Aluminium arms slide by hand on the painted rotors of a camera gimbal and are then clamped. A thin pad is needed between them, so that the arm glides 0.3 mm above the rotor's face. The rotor can be recessed 0.2 mm to hold the pad. Measured from the rotor's axis, a shaft pocket reaches out to 6.7 mm and the clamp above reaches 12 mm along the arm. The arm's underside is flat for 7.1 mm to each side of its middle, with a slot 8.6 mm wide along it. Two pads share a clamping force of about 900 N. One gimbal takes seven pads, 1.4 million a year, and they run dry: two under each of two such arms, and three under a third, wider arm, where they lie lengthwise beside the slot.

Under the two narrower arms the pad lies across the arm, between the shaft pocket and roughly the end of the clamp. That leaves 5.3 mm, so it is 5 mm wide. At 15 mm long it covers the arm's whole flat.

Because of the slot, each pad that lies across an arm bears on two strips of 2.8 x 5 mm. Two pads give 56 mm², and 900/56 = 16 MPa. PTFE would glide better but creeps at that pressure, and the clamp would go slack. PET film carries it and still slides well on aluminium.

Thickness is 0.5 mm: 0.2 mm sits in the recess, which keeps the pad from travelling with the arm, and 0.3 mm stands proud. The outline is a plain rectangle with 1.5 mm corners, die-cut from sheet. It has no top, bottom or handedness, so it cannot be fitted wrongly.

The part in CadQuery (millimetres):

```python
"""Liner. The origin is the middle of the pad's own underside, not the rotor's axis."""

import cadquery as cq

LINER_T = 0.3
LINER = (5, 15)
LINER_RECESS = 0.2

liner = cq.Workplane("XY").rect(*LINER).extrude(LINER_T + LINER_RECESS).edges("|Z").fillet(1.5)

result = liner
```
